In a haptic glove a shallow air chamber lies on the outside of each of two fingertips, and its floor must bulge through the stretch mesh to press the skin. Design that floor. The mesh has a radius of 8.6 mm there, and the floor is cured onto it. The stiff silicone half above is 21 by 13.6 mm with 5 mm corners; it is bonded on by a rim 1.5 mm wide and leaves 18 by 10.6 mm free. Air comes at up to 30 kPa, and the middle should rise by 1 to 2 mm. Yearly need: eighty.

The floor has to be the weak side of the chamber, so I choose Shore 50A silicone, 0.6 mm thick. At 30 kPa I expect it to rise 1.4 to 2 mm, which is still to be tested; at about twice that pressure it would balloon, so the supply must stay limited.

Silicone also bonds to the half above and keys into the mesh when it is cured on with fresh silicone, so no stitch pierces it. The outline follows the upper half exactly, 21 by 13.6 mm with 5 mm corners. That uses the whole rim for the bond and leaves no loose edge to peel.

I press it in a two-part mould already curved to 8.6 mm. Cut from flat sheet, it would be strained before any air came in.

The part in OpenSCAD (millimetres):

```openscad
// Dark pad membrane.

$fn = 192;

CLOTH = 0.4;
TIP_R = 9;
MEMBRANE_T = 0.6;
FINGERTIP_R = TIP_R - CLOTH;

radius = FINGERTIP_R;  // of the cloth that it lies on
length = 21;
width = 13.6;
corner = 5;

module rectangle_rounded(length, width, corner) {
    offset(r = corner)
        square([length - 2 * corner, width - 2 * corner], center = true);
}

module finger(r, length) {
    translate([0, 0, -radius])
        rotate([0, 90, 0])
            cylinder(r = r, h = length, center = true);
}

difference() {
    intersection() {
        translate([0, 0, -radius])
            linear_extrude(height = 2 * radius)
                rectangle_rounded(length, width, corner);
        finger(radius + MEMBRANE_T, 2 * length);
    }
    finger(radius, 2 * length + 2);
}
```
